An air cylinder moves a tool slide by pulling on a fixed point, and this piece is that point. It sits on the front of an upright plate, where two M4 screws come through at y ±8 mm and stand out 6 mm; from the datum midway between them, the rod's axis is vertical and 22.5 mm forward, its M5 thread runs from 5 mm above to 10 mm below, and a guide rail ends 6 mm above. The rod pulls upward with up to 90 N at every screw driven, its height must be adjustable and lockable, and the yearly need is 150.

A short bracket is enough: a block of 6061-T6, 28.5 mm long, 28 mm wide and 10 mm high. Its top is at 5 mm, just under the rail's end.

The rod screws into an M5 thread through the full 10 mm. Turning it sets the height. 5 mm of thread stands out below for a thin lock nut.

The pull makes 90 × 22.5 = 2.0 N m at the plate. On a section of 28 × 10 mm that is a little over 4 MPa. The block wants to tip about its upper edge, 5 mm above the screws, which loads each M4 with about 200 N.

The M4 threads are 8 mm deep, so the screws' 6 mm never reach the bottom.

CAD program (CadQuery, mm):

```python
"""Rod lug. x points forward and z up; the datum midway between the M4 screws, on the plate's front, lies at (52, 0, -17)."""

import cadquery as cq

BACK_X = (42, 52)
CYLINDER_X = 74.5
LUG_Z = -17
PITCH = {2: 0.4, 2.5: 0.45, 3: 0.5, 4: 0.7, 5: 0.8, 6: 1, 8: 1.25, 10: 1.5, 12: 1.75, 16: 1.5}


def block(x0, x1, y0, y1, z0, z1):
    return cq.Workplane("XY").box(abs(x1 - x0), abs(y1 - y0), abs(z1 - z0)).translate(
        ((x0 + x1) / 2, (y0 + y1) / 2, (z0 + z1) / 2)
    )


def tapped(points, d, depth, pitch=None):
    """Blind threads down from the workplane, each with its core hole three pitches deeper."""
    pitch = pitch or PITCH[d]
    return points.cboreHole(d - pitch, d, depth, depth=depth + 3 * pitch)


lug = block(BACK_X[1], CYLINDER_X + 6, -14, 14, LUG_Z - 5, LUG_Z + 5)
lug_screws = (
    lug.faces("<X")
    .workplane(origin=(BACK_X[1], 0, LUG_Z))
    .pushPoints([(-8, 0), (8, 0)])
)
lug = tapped(lug_screws, 4, 8)
lug = lug.faces(">Z").workplane(origin=(CYLINDER_X, 0, LUG_Z)).hole(2 * 2.5)

result = lug
```
